A robot's cast aluminium wrist hangs on the output of a small gearbox. Ten screws hold it and two pins set its angle. The screws' load must be spread over the casting, and the pins kept from working out.

- Twelve places on a 34 mm circle, every 30° from 15°. Those at 15° and 195° have 4 mm pins, flush with the casting; the others take M4 × 14 screws of class 12.9, 7.45 kN each, heads 7 mm across.
- The casting is 5 mm thick there, with a land 44 mm in diameter. It may bear 100 MPa.
- At least 6 mm of each screw must engage in the gearbox.
- Whatever is fitted here goes in through a round opening of 46 mm on the axis.

Ten screws press with 74.5 kN in all. Under the bare heads that is 7,450 ÷ 22.6 mm² = 330 MPa, more than three times what the casting may bear. A ring of 43 mm outside and 25 inside, less its holes and the two pins, rests on 777 mm², which brings it down to 96 MPa.

It has ten 4.5 mm holes and none at 15° and 195°. There the closed metal covers the pins and shuts them in, with no extra part.

The ring is 2 mm thick, so 14 − 5 − 2 = 7 mm of screw engages. It passes the 46 mm opening flat. C45 carries the pressure of the heads; being a plain flat shape, it is laser cut and blackened.

CAD program (FreeCAD, mm):

```python
"""J5 pressure ring."""

import math
import FreeCAD as App
import Part
from FreeCAD import Vector

CLEARANCE = {3: 3.4, 4: 4.5, 5: 5.5, 6: 6.6, 8: 9, 10: 11}  # ISO 273, medium


def polar(radius, turn):
    return Vector(radius * math.cos(math.radians(turn)), radius * math.sin(math.radians(turn)), 0)


def ring(d, count, start=0):
    return [polar(d / 2, start + 360 * k / count) for k in range(count)]


# strain wave, flat, size 20, open at the back
out_circle, out_count, out_screw = 34, 12, 4
out_spots = ring(out_circle, out_count, 180 / out_count)

J5_DOWEL_SPOTS = out_spots[::6]
J5_SCREW_SPOTS = [spot for spot in out_spots if spot not in J5_DOWEL_SPOTS]
J5_RING_THICK = 2
J5_RING_WIDTH = 9


def make_j5_pressure_ring():  # it also shuts the dowels in
    piece = Part.makeCylinder((out_circle + J5_RING_WIDTH) / 2, J5_RING_THICK)
    bore = Part.makeCylinder((out_circle - J5_RING_WIDTH) / 2, J5_RING_THICK + 2, Vector(0, 0, -1))
    holes = [
        Part.makeCylinder(CLEARANCE[out_screw] / 2, J5_RING_THICK + 2, spot + Vector(0, 0, -1))
        for spot in J5_SCREW_SPOTS
    ]
    return piece.cut([bore, *holes])


result = make_j5_pressure_ring()
Part.show(result)
```
